A tile cutter's carriage runs on two parallel round rails, which also hold it down while the tile is broken. Design one rail.

- The seats for its two ends are 1,188 mm apart. Each end sits in a plastic sleeve of 17.92 mm bore.
- An M5 x 16 screw holds each end along the axis, through 5.1 mm of rubber grommet.
- The carriage's bronze bushes have an 18 mm bore, and its rubber wiper lips 17.8 mm.
- Worst load: 2.7 kN across the rail, 80 mm from one support, with 1,170 mm between supports.
- Both rails together may weigh no more than 5 kg.
- Abrasive tile dust and water.
- 8,000 a year.

Bushes and sleeves set the diameter: 17.92 mm runs with 0.08 mm of play in the bushes and seats line to line in the sleeves. What remains is whether a solid bar of that size is strong enough. The load gives 2.7 x 80 x 1,090 / 1,170 = 201 N m, or about 356 MPa, which hardened shaft steel carries. Solid, it weighs 2.35 kg, so a pair stays under 5 kg.

The bar is sawn to 1,188 mm, drilled and tapped, then ground and chromed against dust and rust. Each end has an M5 thread 15 mm deep. The screw enters 10.9 mm, so it clamps the grommet before it can run out of thread. A lead-in, 0.4 mm across and 1.5 mm along, lets the ends pass the wiper lips and enter the sleeves without cutting them.

The model, in CadQuery:

```python
"""Rail."""

import cadquery as cq

SPAN = 1180
RAIL_FIT = 0.08
RAIL_D = 18
RAIL_END, RAIL_TAP, RAIL_LEAD = 4, 15, (0.4, 1.5)  # added to SPAN at each end; thread; lead-in across and along
RAIL_L = SPAN + 2 * RAIL_END


def rail_side():
    r, (across, along) = (RAIL_D - RAIL_FIT) / 2, RAIL_LEAD
    return [(r - across, 0), (r, along), (r, RAIL_L - along), (r - across, RAIL_L)]


rail = (
    cq.Workplane("XZ")
    .polyline([(0, 0), *rail_side(), (0, RAIL_L)])
    .close()
    .revolve(360, (0, 0, 0), (0, 1, 0))
    .faces(">Z")
    .workplane(origin=(0, 0, 0))
    .hole(5, RAIL_TAP)  # M5
    .faces("<Z")
    .workplane(origin=(0, 0, 0))
    .hole(5, RAIL_TAP)
)

result = rail
```
